- A bracket on a PVC tank wall. It carries the end of a conveyor's line shaft and holds a second bearing plate square to it.
- Datum: the shaft's axis; y toward the wall, z up, in mm.
- The shaft runs in a flanged bush, 14.1 outside, with a seat 8 long.
- The wall's face is at y = 84.5. It has a groove 2 deep from z = −18 to 18, cut to suit the bracket's thickness.
- The second plate stands at right angles, from y = 27 to 35 and z = −10 to 10. Its end passes through this bracket.
- A guard lies on top at z = 18. Its two M4 screws come down at y = 16.5 and 64.5, and reach 11 deep.
- Load: about 50 N up or down at the bush in a jam.
- Rinse water with traces of ferric chloride. 60 a year.

To be welded to the tank the bracket is PVC, routed from 8 mm sheet, which matches the bush's seat. The 14 mm eye grips the bush by 0.05 mm a side.

From a nose 10 mm in front of the axis, the plate deepens to a root 36 mm high that enters the wall's groove. The top edge is straight at z = 18 and carries the guard. Two M4 holes go into it, tapped 13 mm deep for screws that reach 11.

The second plate passes through a mortise with 0.1 mm of play a side, which sets its place. Over the bracket's 8 mm this play lets it lean by 0.2 / 8, or 1.4°, so it is set with a square both ways and clamped while it is welded. The mortise's corners are relieved so that square edges fit.

This is the weakest section. If the 7.4 mm strip above it carried everything, 50 N × 35 mm over 8 × 7.4² / 6 would give 24 MPa, about half of what PVC bears.

The part in CadQuery (millimetres):

```python
"""Corner block. Here x runs toward the wall (the brief's y) and y up (the brief's z), from the shaft's axis; the sheet lies from z = 0 to 8."""

import math
import cadquery as cq

WALL = 10
PANE = 8
CORNER = 3
HOUSED, FIT = 2, 0.1  # depth and side play of the routed housings that locate a plate for welding
PLAY = 0.5  # end play of shafts, side play of loose covers
DEPTH = 400
REAR_Y = DEPTH - WALL
HOUSED_Y = REAR_Y + HOUSED
PATH_Y = 164
PASS_W = 196
ROLLER_Z = 503
RAIL_Y = (PATH_Y - (PASS_W + WALL) / 2, PATH_Y + (PASS_W + WALL) / 2)
BEARING_L = 16.5
ROLLER_CLIP_T = 5
MITRE_MOUNT = 25
MITRE_Y = RAIL_Y[1] + (BEARING_L + PLAY) / 2 + ROLLER_CLIP_T
LINE_Y = MITRE_Y + MITRE_MOUNT
BLOCK_NOSE = 20
BLOCK_ROOT = 36
DECK_Z = 521
DECK_SCREW_Y = (322, 370)
BUSH_D = 14
BUSH_FLANGE = 1.5
PINION_Y = LINE_Y + MITRE_MOUNT
DRIVE_BLOCK_Y = PINION_Y + PLAY + BUSH_FLANGE
EDGE_THREAD, EDGE_HOLE = 13, 16


def polar(r, angle):
    return r * math.cos(math.radians(angle)), r * math.sin(math.radians(angle))


def row(middle, pitch, count):
    return [middle + (k - (count - 1) / 2) * pitch for k in range(count)]


def mortise(u0, u1, v0, v1):
    """The room for a plate's edge, with its corners cleared for the cutter."""
    w, h = u1 - u0 + 2 * FIT, v1 - v0 + 2 * FIT
    du, dv = polar(CORNER - FIT, 30 if w > h else 60)
    room = cq.Workplane("XY").rect(w, h).extrude(PANE)
    for x in (du - w / 2, w / 2 - du):
        for y in (dv - h / 2, h / 2 - dv):
            room = room.union(cq.Workplane("XY").center(x, y).circle(CORNER).extrude(PANE))
    return room.translate(((u0 + u1) / 2, (v0 + v1) / 2, 0))


def shaft_block(*screws):
    """Its root is housed in the rear wall, its eye takes a bush of the line shaft, and its upper edge the screws of a guard.
    It is welded and left to cool with its eye on a ground 14 mm bar, which lines it up with the shaft's other bearings."""
    reach, nose, top = HOUSED_Y - LINE_Y, BLOCK_NOSE / 2, DECK_Z - ROLLER_Z
    bracket = (
        cq.Workplane("XY")
        .polyline([(-nose, -nose), (reach - WALL, top - BLOCK_ROOT), (reach, top - BLOCK_ROOT), (reach, top), (-nose, top)])
        .close()
        .extrude(PANE)
        .edges("|Z")
        .edges("<X")
        .fillet(CORNER)
        .cut(cq.Workplane("XY").circle(BUSH_D / 2).extrude(PANE))
    )
    places = [(y - LINE_Y, 0) for y in screws]
    edge = cq.Workplane("XZ", origin=(0, top, PANE / 2))
    for d, length in ((4, EDGE_THREAD), (3.3, EDGE_HOLE)):
        bracket = bracket.cut(edge.pushPoints(places).circle(d / 2).extrude(length))
    return bracket


result = shaft_block(*DECK_SCREW_Y).cut(
    mortise(DRIVE_BLOCK_Y - LINE_Y, DRIVE_BLOCK_Y + PANE - LINE_Y, *row(0, BLOCK_NOSE, 2))
)
```
